- Carries the front edge of a two-person bench seat between two plastic side frames.
- Datum: the beam's centre; x along it, y rearward, z up.
- Frame sockets: mouths at x ±619, bottoms at ±650. One M5 screw rises from below at each x ±580.
- Padlock eye: drawn against the front face by two 4.8 mm screws with 9.1 mm heads at x ±13, z 0. They are driven from behind, and the lock may be pulled upward with 150 N.
- Room for the section: 16 mm in front, 17 mm behind, 18 mm above.
- Load: 1,200 N spread along the span in normal sitting; up to 2,400 N for a short time with both sitters on the front edge. In normal sitting it may sag 6 mm.
- Damp outdoor air. 40,000 a year.

Sag decides the section. A galvanised steel tube, 35 mm high, 25 mm wide and 1.5 mm thick, has 27,500 mm⁴. Under 1,200 N over 1,238 mm it sags 5.1 mm and sees 1,200 × 1,238/8/1,573 = 118 MPa.

With 2,400 N the same sum gives 236 MPa. DX51D has a tensile strength of at least 270 MPa but no guaranteed yield, so that case has to be tested.

The tube is sawn to 1,298 mm, which leaves 1 mm at each socket's bottom, and then drilled. The wall is too thin for M5 threads, so a 7 mm hole under each end takes a rivet nut. Bending is small there.

The eye's screws pass 5.4 mm holes in the front wall. Opposite them, 11 mm holes let head and screwdriver through the rear wall. All four lie at mid-height, where bending stress is close to zero.

The part in CadQuery (millimetres):

```python
"""Front beam."""

import cadquery as cq

CLEAR_D = 5.4
DRIVER_D = 11
NUT_HOLE = 7
LEG_X = 594
TIE_U = -14
FRONT_BEAM = (25, 35)
FRONT_BEAM_T = 1.5
FRONT_BEAM_L = 1298
EYE_SCREW_X = 13

EYE_SCREWS = [(-EYE_SCREW_X, 0), (EYE_SCREW_X, 0)]
FORE, AFT, DOWN = (0, -1, 0), (0, 1, 0), (0, 0, -1)
TIE_HOLES = [(side * (LEG_X + TIE_U), DOWN, NUT_HOLE) for side in (-1, 1)]
FRONT_BEAM_HOLES = TIE_HOLES + [(x, side, d) for x, z in EYE_SCREWS for side, d in ((FORE, CLEAR_D), (AFT, DRIVER_D))]


def tube(width, height, wall, length, holes):
    """Galvanised steel tube, drilled through single walls."""
    bore = (
        cq.Workplane("XY")
        .box(length, width - 2 * wall, height - 2 * wall)
        .edges("|X")
        .fillet(wall)
    )
    piece = cq.Workplane("XY").box(length, width, height).edges("|X").fillet(2 * wall).cut(bore)
    for x, side, d in holes:
        plane = cq.Plane(origin=(x, 0, 0), normal=side)
        piece = piece.cut(cq.Workplane(plane).circle(d / 2).extrude(width))
    return piece


result = tube(*FRONT_BEAM, FRONT_BEAM_T, FRONT_BEAM_L, FRONT_BEAM_HOLES)
```
